- Hangs a 3.6 kg wall clock on one wall screw with a 4 mm shank and a head up to 8 mm. The user lifts the clock over the head and lets it drop.
- Joins the inside of the clock's round steel rim, at the top. The rim is 1 mm thick with an inside radius of 265.5 mm.
- Datum: the rim's rear edge, which must stay off the wall while the clock is slid on to its screw.
- Room: the nearest part in front, a screw head, is 34 mm forward of that edge.
- Must take 140 N straight down without bending for good.
- Hidden behind the clock, in dry rooms.
- 20,000 a year.

An angle does the job: a foot under the rim's wall and a leg flat on the house wall. It is stamped and bent from 2 mm DC01 steel, 30 mm wide.

The foot is 24 mm deep. Being flat in a round rim, it touches along its two side edges, and the welds go there. The leg stands 1 mm behind the rim's edge and hangs down 35 mm. Its keyhole has a 10 mm eye for the 8 mm head and a 4.5 mm slot for the shank, with 11 mm between their centres.

I assume that the rim bears at the middle of the foot, 11 mm from the middle of the leg. Beside the slot the leg is 25.5 mm wide, with a modulus of 25.5 × 2² / 6 = 17 mm³, so 140 N gives 91 MPa. This soft steel often yields at about 180 MPa, but only 140 MPa can be counted on. That rules out 1.5 mm sheet: its modulus is 25.5 × 1.5² / 6 = 9.56 mm³, the lever 11.25 mm and the stress 165 MPa, which is 25 MPa over, and a leg from a soft coil could bend for good. The 2 mm hanger still needs a proof test.

CAD program (CadQuery, mm):

```python
"""Hanger. An angle: its foot lies under the top of the rim, and its leg, with the keyhole, on the wall at z = 0."""

import cadquery as cq

HANGER_W, HANGER_L, HANGER_FOOT, HANGER_T, HANGER_BEND = 30, 35, 24, 2, 1.5
KEY_EYE, KEY_SLOT, KEY_EYE_Y, KEY_TOP_Y = 10, 4.5, -23, -12  # keyhole for a 4 mm wall screw

outer_bend = HANGER_BEND + HANGER_T
hanger = (
    cq.Workplane("YZ")
    .moveTo(-HANGER_L, 0)
    .lineTo(-outer_bend, 0)
    .tangentArcPoint((0, outer_bend), relative=False)
    .lineTo(0, HANGER_FOOT)
    .lineTo(-HANGER_T, HANGER_FOOT)
    .lineTo(-HANGER_T, outer_bend)
    .tangentArcPoint((-outer_bend, HANGER_T), relative=False)
    .lineTo(-HANGER_L, HANGER_T)
    .close()
    .extrude(HANGER_W / 2, both=True)
)

slot = (
    cq.Workplane("XY")
    .center(0, (KEY_EYE_Y + KEY_TOP_Y) / 2)
    .slot2D(KEY_TOP_Y - KEY_EYE_Y + KEY_SLOT, KEY_SLOT, 90)
    .extrude(HANGER_T)
)
eye = cq.Workplane("XY").center(0, KEY_EYE_Y).circle(KEY_EYE / 2).extrude(HANGER_T)

result = hanger.cut(slot.union(eye))
```
